This conductor carries an outer phase of a busway switch plug, 600 A at 240 V, from the stab on the duct to the switch contact, which stands further out. Take the M10 bolt hole in the contact's plate as datum, with x toward the stab and z outward from the plate's face: the plate ends at x = 20 and insulating blocks cover it up to x = -17, while the stab is a parallel bar 48 mm wide with its outer face at z = -93 and its M10 hole at x = 81, and both offer flat faces 50 mm high, centred on the holes. Bolts of the next phase reach z = -135 and need 19 mm of air, the surroundings are at 40 °C, and two per plug make 800 a year.

Two parallel faces 93 mm apart have to be joined within 81 mm of length, so the bar makes a Z with two square bends. It is laser-cut from 6.35 mm copper ETP and bent, which needs no tool of its own.

At 50 mm wide it carries 600 / 317.5 = 1.9 A/mm². The path between the holes is about 164 mm, or 9 µΩ at 20 °C. With the copper at 90 °C it is 11 µΩ and gives off some 4 W.

The riser is centred on x = 35, in the gap between the contact plate and the stab. With an inside radius of 8 mm, the first lap stays flat to x = 23.8, past the plate's end at 20. The second is flat from x = 46, before the stab's edge at 57. Both joints therefore bear over their full area, 36 x 50 and 48 x 50 mm.

The bar starts 1 mm clear of the blocks and ends flush with the stab. Its holes are 11 mm, and silver plating keeps the laps low in resistance.

The model, in CadQuery:

```python
"""Offset bar. The brief's datum, the hole's centre on the contact plate's face, lies here at x = 146, y = 0, z = 153.175; x and z run the same way."""

import cadquery as cq

STAB_X = 971
STAB_PITCH = 57
STAB_W = 48
AXIS_X = 744
POLE_PITCH = 150
BAR, BAR_R = 6.35, 8  # 1/4 in copper
ROOT = -53
POST_TOP = -3
LAP_X = 146
STEP_X = 181

LINE_X, LINE_W, LINE_BOLTS = (LAP_X - 16, STAB_X - AXIS_X + STAB_W / 2), POST_TOP - ROOT, [(LAP_X, 0), (STAB_X - AXIS_X, 0)]

low, high, x = STAB_PITCH + BAR / 2, POLE_PITCH + BAR / 2, STEP_X - BAR / 2

piece = (
    cq.Workplane("XZ")
    .polyline([
        (LINE_X[0], high),
        (x, high),
        (x, low),
        (LINE_X[1], low),
        (LINE_X[1], low + BAR),
        (x + BAR, low + BAR),
        (x + BAR, high + BAR),
        (LINE_X[0], high + BAR),
    ])
    .close()
    .extrude(LINE_W / 2, both=True)
)

# Bends: inside and outside radius of each
for px, pz, r in [
    (x, high, BAR_R),
    (x + BAR, high + BAR, BAR_R + BAR),
    (x + BAR, low + BAR, BAR_R),
    (x, low, BAR_R + BAR),
]:
    piece = piece.edges(cq.selectors.NearestToPointSelector((px, 0, pz))).fillet(r)

bolts = cq.Workplane("XY").pushPoints(LINE_BOLTS).circle(11 / 2).extrude(POLE_PITCH + 2 * BAR)

result = piece.cut(bolts)
```
